- Needed: 10 a year, for a robot's wrist joint.
- Clamps the inner ring of a crossed-roller bearing onto a steel core.
- Datum: joint axis, core's top face. The ring's bore is 50 mm, its outside 56, and it stands 0.2 mm above the core; the outer ring, just beyond, turns.
- Four 10 mm planet pins rise from the core on a 36.8 mm circle, at 0°, 90°, 180° and 270°.
- Planet gears turn 2.5 mm above the core's top.
- A shaft and its sun gear, up to 16 mm across, turn in the middle.
- Tilting moment on the bearing: 40 N m.
- Greased and closed.

Between ring and planets there are 2.3 mm, so the clamp is a 2 mm plate and clears the gears by 0.3. It is 55 mm across: it covers 2.5 mm of the inner ring and stays off the turning one.

Eight countersunk M3 screws on a 43 mm circle sit in pairs between the pins. At 0.6 N m each pulls about 1 kN. The tilting moment takes at most 4 × 40 / (8 × 0.043) = 465 N from one of them, so the ring stays clamped.

The plate bridges from the screws to the ring without touching the core. That overhang of about 4.7 mm bends it to roughly 420 MPa, and to some 700 between the countersinks, too much for mild steel. Wear steel of 450 HB carries it, comes as flat sheet, and is laser-cut without later hardening.

The pins pass through 10.4 mm holes and the shaft through an 18 mm one. Beside each pin hole, only 0.6 mm remains to the countersinks.

CAD program (CadQuery, mm):

```python
"""Wrist presser plate; z runs up from the housing's face under the core, 10.3 mm below the core's top face."""

import cadquery as cq

CLEARANCE = {3: 3.4, 4: 4.5, 5: 5.5, 6: 6.6, 8: 9, 10: 11, 12: 13}

module, sun_teeth, planet_teeth = 0.8, 17, 29
pin_circle = module * (sun_teeth + planet_teeth)
bush_bore = 10
bore, low, high = 50, 10.5, 12.5
m = 3  # tightened to 0.6 N m
mouth = 2.24 * m

result = (
    cq.Workplane("XY", origin=(0, 0, low))
    .circle((bore + 5) / 2)
    .circle(18 / 2)
    .extrude(high - low)
    # Holes for the planets' pins
    .faces(">Z")
    .workplane(origin=(0, 0, high))
    .polarArray(pin_circle / 2, 0, 360, 4)
    .hole(bush_bore + 0.4)
    # Clearance holes, with their countersinks
    .faces(">Z")
    .workplane(origin=(0, 0, high))
    .polarArray(43 / 2, 25, 360, 4)
    .cskHole(CLEARANCE[m], mouth, 90)
    .faces(">Z")
    .workplane(origin=(0, 0, high))
    .polarArray(43 / 2, 65, 360, 4)
    .cskHole(CLEARANCE[m], mouth, 90)
)
```
